Each of the two arms that hold a tilting camera ball under an aircraft is open on its outer face, and a cover must keep rain and dust out of what lies inside. Measured from the tilt axis on that face, the arm is round below with a 24 mm radius and 48 mm wide above, up to a ledge at 39 mm; two 2.2 mm tapping screws enter it at 16 mm either side, 28 mm up. One arm holds a 40 mm motor whose coils end 0.5 mm below the face, and in the other a 2 mm lead crosses the axis 1.5 mm outside the face and turns into a hollow shaft of 13 mm bore; the same cover should fit both, 80 a year, at 100 km/h and -20 to +55 °C.

The lead sets the shape: it needs room outside the arm's face to bend into the shaft, which a flat plate wouldn't give. I put a shallow dome on a 2 mm plate and print it in PA12 powder. The motor side doesn't need the dome, but one shape for both arms saves a second part.

The dome is hollow to 4.3 mm over a 16.5 mm radius, so the lead, whose outer side is 2.5 mm from the face, has 1.8 mm to spare. Its crown is 1.7 mm thick and stands 6 mm from the arm, with sloping sides towards the airstream. At its foot the hollow widens to a 21 mm radius.

The plate follows the arm's outline and stops 0.5 mm short of the ledge. Two 2.5 mm holes take the screws, which carry only the air's pressure.

The cover is fitted on an unbroken 1 mm bead of neutral-cure silicone, laid 1 mm inside the plate's edge all the way round. A dry joint would let the rain in: both screws sit near the top, so nothing would hold the lower edge, 52 mm below them, against the arm. That edge is taped down until the silicone has cured; from then on the bead holds it, and can be cut to take the cover off. The screw holes lie inside the bead, so each screw gets a dab of the same silicone under its head.

CAD program (CadQuery, mm):

```python
"""Cheek cover.

Fitted on an unbroken 1 mm bead of neutral-cure silicone, 1 mm inside the plate's edge, with a dab under each screw's head.
"""

import cadquery as cq

YOKE_BOTTOM = 39
CHEEK_R = 24
CHEEK_COVER_SCREWS = [(16, 28), (-16, 28)]


def turned(profile):
    """A profile of (x, radius) revolved about x."""
    return cq.Workplane("XY").polyline(profile).close().revolve(360, (0, 0, 0), (1, 0, 0))


def cheek_outline(top):
    return (
        cq.Workplane("YZ")
        .moveTo(-CHEEK_R, 0)
        .threePointArc((0, -CHEEK_R), (CHEEK_R, 0))
        .lineTo(CHEEK_R, top)
        .lineTo(-CHEEK_R, top)
        .close()
    )


cover = (
    cheek_outline(YOKE_BOTTOM - 0.5)
    .extrude(2)
    .union(turned([(1, 0), (1, 22.5), (2, 22.5), (6, 17), (6, 0)]))
    .cut(turned([(0, 0), (0, 21), (1, 21), (4.3, 16.5), (4.3, 0)]))
    .cut(cq.Workplane("YZ").pushPoints(CHEEK_COVER_SCREWS).circle(2.5 / 2).extrude(2))
)

result = cover
```
